One arm on each side holds a sprung tail wheel; this note covers the right-hand one, 30 a year.

All sizes run from the pivot's axis and from the end face of the axle's bush, on which the arm's inner side lies. The pivot is a 20 mm bush. The wheel's axle, an M12 bolt, lies 105 mm behind the pivot and 10 mm below it. The spring stands straight above the axle: its seat is 35 mm above the axle's centre, its own centre is 31 mm outboard, and it is 31 mm in diameter. A 19 mm peg centres it.

A fixed stop with a soft 22 mm sleeve stands 52 mm from the pivot, on the line to the axle. It must limit the arm to 2.5 degrees down and 10 degrees up. A fork leg lies 8 mm outboard, and its rear edge is 67 to 77 mm behind the pivot. At full travel the spring presses with 800 N. Expect road spray.

The spring pushes 31 mm outboard of the arm, so the part needs a flat web and a shelf. One piece of 6 mm S355, cut by laser and bent once, gives both without a weld. Six millimetres also leave 2 mm to the fork leg.

The shelf is 44 mm wide and starts 83 mm behind the pivot, clear of the leg. The spring's moment about the web is 800 N × 28 mm = 22 N m. On 44 × 6 mm of section, 264 mm³, that makes 85 MPa, a quarter of the yield. A notch beside the shelf lets the bend end freely.

The stop works in a slot of 22.6 mm, whose ends set the two angles, so no separate bump stops are needed. Bush and peg are pressed in, so their 20 and 19 mm seats are reamed after bending; the axle's hole is a plain 12.5 mm. Zinc plating, masked at the seats, deals with the spray.

CAD program (OpenSCAD, mm):

```openscad
/*
Right swing arm.

The origin lies on the floor, 44 straight outboard of the fork's swivel axis, in the plane of the arm's inner side. x points forward, y up and z outboard:
the pivot's axis stands at x = 55, y = 135, and the wheel's axle at x = -50, y = 125. PIVOT and TRAIL count x backward.
ARM_Y and SPRING_Y count outboard from the swivel axis, and SEAT_Z is a height.
*/

$fn = 96;
eps = 0.1;

TAIL_WHEEL_R = 125;
TRAIL = 50;
// x, height; degrees down and up; from the pivot; its soft sleeve
PIVOT = [-55, 135];
DROOP = 2.5;
BUMP = 10;
STOP_ARM = 52;
STOP_D = 22;
// A bend in sheet: thickness, inside radius
STEEL_T = 6;
STEEL_R = 8;
BUSH_D = 20;
AXLE_D = 12.5;
ARM_Y = 44;
SEAT_Z = 160;
SPRING_Y = 75;
PEG_D = 19;

TAB = [-72, -28];  // the flange's ends along x
tab_top = SPRING_Y + 18 - ARM_Y;
bend_r = STEEL_R + STEEL_T;
bend_y = SEAT_Z - bend_r;  // where the floor ends and the bend begins
play = 0.3 / STOP_ARM * 180 / PI;

function unit(v) = v / norm(v);

function arc(centre, r, from, turn) =
    let (n = ceil(abs(turn) * $fn / 360))
    [for (k = [0 : n]) let (a = from + turn * k / n) centre + r * [cos(a), sin(a)]];

// The points that round corner p, between its neighbours, to radius r.
function fillet(before, p, after, r) =
    r == 0 ? [p] :
    let (
        a = unit(before - p),
        b = unit(after - p),
        half = acos(a * b) / 2,
        centre = p + unit(a + b) * r / sin(half),
        start = p + a * r / tan(half) - centre,
        turn = -sign(cross(a, b)) * (180 - 2 * half)
    )
    arc(centre, r, atan2(start.y, start.x), turn);

// A face through corners [u, v, radius].
module rounded_polygon(corners) {
    n = len(corners);
    xy = [for (c = corners) [c[0], c[1]]];
    polygon([
        for (i = [0 : n - 1])
            each fillet(xy[(i + n - 1) % n], xy[i], xy[(i + 1) % n], corners[i][2])
    ]);
}

// A place on the line from pivot to axle, turned up about the pivot.
function on_arm(radius, angle = 0) =
    let (a = angle + atan2(TAIL_WHEEL_R - PIVOT.y, TRAIL - PIVOT.x))
    [-PIVOT.x - radius * cos(a), PIVOT.y + radius * sin(a)];

module plate() {
    linear_extrude(STEEL_T)
        difference() {
            rounded_polygon([
                [74, 117, 17], [8, 99, 40], [TAB[0], 104, 20],
                [TAB[0], bend_y, 0], [TAB[1], bend_y, 0],
                [TAB[1], 140, 4], [-18, 140, 4], [-12, 155, 6], [74, 155, 17]
            ]);
            // slot for the stop
            hull()
                for (angle = [DROOP - play, play - BUMP])
                    translate(on_arm(STOP_ARM, angle)) circle(d = STOP_D + 0.6);
            translate([-TRAIL, TAIL_WHEEL_R]) circle(d = AXLE_D);
        }
}

// The bend and the wall above it, rooted 1 mm into the plate.
module flange() {
    hinge = [bend_y, bend_r];
    intersection() {
        translate([TAB[0] - 1, 0, 0])
            rotate([90, 0, 90])
                linear_extrude(TAB[1] - TAB[0] + 2)
                    polygon(concat(
                        [[bend_y - 1, 0]],
                        arc(hinge, bend_r, -90, 90),
                        [[SEAT_Z, tab_top + 1], [SEAT_Z - STEEL_T, tab_top + 1]],
                        arc(hinge, STEEL_R, 0, -90),
                        [[bend_y - 1, STEEL_T]]
                    ));
        translate([0, SEAT_Z + 1, 0])
            rotate([90, 0, 0])
                linear_extrude(2 * bend_r)
                    rounded_polygon([
                        [TAB[0], -1, 0], [TAB[1], -1, 0],
                        [TAB[1], tab_top, 8], [TAB[0], tab_top, 8]
                    ]);
    }
}

module swing_arm() {
    difference() {
        union() {
            plate();
            flange();
        }
        // pivot bush
        translate([-PIVOT.x, PIVOT.y, -eps])
            cylinder(d = BUSH_D, h = STEEL_T + 2 * eps);
        // spring peg
        translate([-TRAIL, SEAT_Z + eps, SPRING_Y - ARM_Y])
            rotate([90, 0, 0])
                cylinder(d = PEG_D, h = STEEL_T + 2 * eps);
    }
}

swing_arm();
```
